Design the pin on which a cart's driven axle rocks, 1.5 degrees each way under 12 kN. It sits in two 12 mm hanger plates, reamed 25 in line, whose outer faces are 81 either side of the middle. The axle turns on it through two bronze bushes of 25 bore, reaching from 40 to 68.5 each side of the middle. A 6 mm plate screwed to one outer face has its straight lower edge 8.5 above the pin's axis and has to stop the pin from sliding or turning. Grease must reach the space between the bushes from an M8 x 1 nipple at the other end. The pin is pushed in from outside with the axle held in place. Sixty are needed yearly.

Each hanger takes 6 kN, about 21 mm from the middle of its bush, so the pin bends under 126 N m: about 82 N/mm² in a 25 mm section. Heat-treated 42CrMo4 carries that easily and wears well enough for so small a swing, without case-hardening.

It is turned to 24.92, which slides through both reamed plates, with 2 mm chamfers to find the second one. The length is 182, for 162 over the plates and some over at each end.

Near one end a notch 6.4 wide and 4.2 deep takes the 6 mm plate. Its flat floor stops turning and its sides stop sliding. From the other end a 7 mm hole, threaded for the nipple, runs in to a 4 mm cross hole. That opens 36 from the middle, just inside the bush, so the grease comes out between the two.

CAD program (CadQuery, mm):

```python
"""Pivot pin along Z, with X up. Z = 0 is the pin's own middle, which sits 6 mm from the middle between the hangers, toward the plate in its notch."""

import cadquery as cq

PLATE = 6
HANGER_SPAN = 162
PIVOT_D = 25
PIVOT_L = HANGER_SPAN + 20
KEEPER_DEPTH = 4
RUN = 0.04
NIPPLE_CORE, NIPPLE_THREAD, GREASE_HOLE = 7, 8, 4  # M8 x 1 for a DIN 71412 grease nipple

PIVOT_PIN, PIVOT_SHIFT = (PIVOT_D - 2 * RUN, PIVOT_L, 2), 6  # diameter, length, chamfer
GREASE_WAY = 49  # the grease comes out between the bushes
KEEPER_NOTCH = (HANGER_SPAN / 2 - PIVOT_SHIFT - 0.2, PLATE + 0.4, KEEPER_DEPTH + 0.2)  # from, width, depth

diameter, length, edge = PIVOT_PIN

grease_outlet = (
    cq.Workplane("XZ", origin=(0, 0, GREASE_WAY - PIVOT_L / 2))
    .circle(GREASE_HOLE / 2)
    .extrude(PIVOT_D / 2, both=True)
)

keeper_notch = (
    cq.Workplane("XY")
    .box(PIVOT_D, PIVOT_D, KEEPER_NOTCH[1], centered=(False, True, False))
    .translate((PIVOT_D / 2 - KEEPER_NOTCH[2], 0, KEEPER_NOTCH[0]))
)

pin = (
    cq.Workplane("XY")
    .circle(diameter / 2)
    .extrude(length / 2, both=True)
    .faces("<Z or >Z")
    .edges()
    .chamfer(edge)
    .faces("<Z")
    .workplane(origin=(0, 0, 0))
    .cboreHole(NIPPLE_CORE, 8, NIPPLE_THREAD, GREASE_WAY + GREASE_HOLE)
    .cut(grease_outlet)
    .cut(keeper_notch)
)

result = pin
```
